Each outlet of a mains splitter is an IEC 60320 C13 nose that guides a plug and houses three contacts. Datum: the body's front face, y = 0, on the nose's axis, seen from the rear; earth is up.

- Outside 22.5–23.0 × 15.3–15.8 mm, 18–19 mm long, upper corners chamfered.
- Slots 5.0–5.5 mm high × 2.5–2.8 mm wide at (-7, -2), (7, -2) and (0, 2).
- Each contact with its conductor is 4.9 mm wide. From its slot's axis it reaches 3.2 mm to the conductor's side and 3.8 mm to the other. The conductor is below at (-7, -2), above at the others.
- A plug 19.4 × 13.4 mm, 3.5 mm thick, closes the rear.
- Rigid plastic is moulded round the buried end. Conductors spread sideways from y = -6.6.
- The body's side is 11.9 mm from the axis; its skin needs 1 mm.
- Load: 100 N at the tip. 200,000 a year.

A 100 N push at the tip has to end in the rigid plastic behind the face. The nose therefore runs 6 mm into the body and carries two ears, 14 mm wide, 1.2 mm high and 2 mm thick. Leaning up or down gives 100 × 24.5 / 17 = 144 N on one ear, or 8.6 MPa in bearing.

PBT-GF30 V0 is stiff and flame retardant. The outline is 23 × 15.8 mm at the buried end. With 0.5° of draft it stays within the standard from face to tip. Flats cut the buried end to 21 mm, which leaves 1.4 mm for the body's skin.

Pockets of 5.4 × 7.5 mm give each contact about 0.2 mm a side. They are cored from the rear, as is the socket for the plug. Slots of 2.6 × 5.2 mm with a 0.5 mm lead-in pierce the 3 mm front wall. Outside the body, the thinnest pocket wall, at a lower corner, is about 1.1 mm.

The part in FreeCAD (millimetres):

```python
"""Nose."""

import math

import FreeCAD as App
import Part
from FreeCAD import Vector

DRAFT = 0.5  # smooth faces
POLE_X, POLE_Z = 7, 2
LINE, NEUTRAL, EARTH = (-POLE_X, -POLE_Z), (POLE_X, -POLE_Z), (0, POLE_Z)
NOSE, NOSE_L = (23, 15.8, 5.3, 4, 2), 18.5  # IEC 60320 C13; the outline is that of the buried end
NOSE_R = 0.6
SLOT, LEAD_IN, FRONT_WALL = (2.6, 5.2), 0.5, 3  # IEC 60320 C13
SPIGOT_W, SPIGOT_L = 21, 6  # the buried end
EAR_W, EAR_H, EAR_T = 14, 1.2, 2  # two ears anchor it in the rigid plastic
SOCKET = (19.4, 13.4, 3.6, 1, 1)  # takes the plug that closes the rear; its skirt makes the creepage to the outside over 8
POCKET, POCKET_Z, POCKET_R = (5.4, 7.5), 0.3, 0.4  # its walls guide the contact and stop a leaf that is pushed too far
CORING, CORING_Z = (5.6, 2.2), -5
CORING_D, CORING_AT = 2.2, (5.8, 4.6)
CAP_T = 3.5
FLIP = 180
POLES = [(LINE, 0), (NEUTRAL, FLIP), (EARTH, FLIP)]


def both_sides(point):
    return [point, (-point[0], point[1])]


def rounded(w, h, r, x=0, z=0):
    """The corners of a rectangle round (x, z), each as (x, z, radius)."""
    return [
        (x - w / 2, z - h / 2, r),
        (x + w / 2, z - h / 2, r),
        (x + w / 2, z + h / 2, r),
        (x - w / 2, z + h / 2, r),
    ]


def keyed(w, h, key, lower_r, upper_r):
    """The coupler's outline, with two chamfered corners."""
    return [
        (-w / 2, -h / 2, lower_r),
        (w / 2, -h / 2, lower_r),
        (w / 2, h / 2 - key, upper_r),
        (w / 2 - key, h / 2, upper_r),
        (key - w / 2, h / 2, upper_r),
        (-w / 2, h / 2 - key, upper_r),
    ]


def outline(corners, y, inset=0):
    """The wire through the corners at y, moved inward by inset."""
    points = [Vector(x, y, z) for x, z, _ in corners]
    count = len(points)
    arcs, starts, ends = [], [], []
    for i, point in enumerate(points):
        to_last = (points[i - 1] - point).normalize()
        to_next = (points[(i + 1) % count] - point).normalize()
        inward = (to_last + to_next).normalize()
        half = to_last.getAngle(to_next) / 2
        tip = point + inward * (inset / math.sin(half))
        if corners[i][2] > 0:
            r = corners[i][2] - inset
            run = r / math.tan(half)
            start, end = tip + to_last * run, tip + to_next * run
            middle = tip + inward * (r / math.sin(half) - r)
            arcs.append(Part.Arc(start, middle, end).toShape())
        else:
            start = end = tip
            arcs.append(None)
        starts.append(start)
        ends.append(end)

    edges = []
    for i in range(count):
        if arcs[i] is not None:
            edges.append(arcs[i])
        edges.append(Part.LineSegment(ends[i], starts[(i + 1) % count]).toShape())
    return Part.Wire(edges)


def drafted(corners, y, length, draft=DRAFT):
    """A solid from y along Y that narrows by the draft; a negative length goes to -Y."""
    inset = abs(length) * math.tan(math.radians(draft))
    return Part.makeLoft([outline(corners, y), outline(corners, y + length, inset)], True, True)


def nose_form():
    """The outside of a nose."""
    rear = -SPIGOT_L
    form = drafted(keyed(*NOSE), rear, SPIGOT_L + NOSE_L)
    front = max(form.Faces, key=lambda face: face.CenterOfMass.y)
    form = form.makeFillet(NOSE_R, front.Edges)
    flats = [  # flats, so that the body closes round the buried end
        drafted(rounded(SPIGOT_W, NOSE[1], 0, x, z), rear, SPIGOT_L)
        for x, z in both_sides((SPIGOT_W, 0))
    ]
    ears = Part.Face(outline(rounded(EAR_W, NOSE[1] + 2 * EAR_H, POCKET_R), rear)).extrude(
        Vector(0, EAR_T, 0)
    )
    for flat in flats:
        form = form.cut(flat)
    return form.fuse(ears).removeSplitter()


def make_nose():
    rear, depth = -SPIGOT_L, SPIGOT_L + NOSE_L - FRONT_WALL
    pocket = drafted(rounded(*POCKET, POCKET_R, z=POCKET_Z), rear, depth)
    # slot and lead-in
    slot = Part.makeBox(
        SLOT[0],
        FRONT_WALL,
        SLOT[1],
        Vector(-SLOT[0] / 2, NOSE_L - FRONT_WALL, -SLOT[1] / 2),
    )
    lead_in = drafted(
        rounded(SLOT[0] + 2 * LEAD_IN, SLOT[1] + 2 * LEAD_IN, 0), NOSE_L, -LEAD_IN, draft=45
    )
    pocket = pocket.fuse(slot).fuse(lead_in)

    nose = nose_form()
    for (x, z), turn in POLES:
        turned = pocket.rotated(Vector(0, 0, 0), Vector(0, 1, 0), turn)
        nose = nose.cut(turned.translated(Vector(x, 0, z)))
    nose = nose.cut(drafted(keyed(*SOCKET), rear, CAP_T))

    # coring
    end_r = CORING_D / 2 - depth * math.tan(math.radians(DRAFT))
    for x, z in both_sides(CORING_AT):
        round_coring = Part.makeCone(
            CORING_D / 2, end_r, depth, Vector(x, rear, z), Vector(0, 1, 0)
        )
        nose = nose.cut(round_coring)
    flat_coring = drafted(rounded(*CORING, 2 * POCKET_R, z=CORING_Z), rear, depth)
    return nose.cut(flat_coring).removeSplitter()


result = make_nose()
Part.show(result)
```
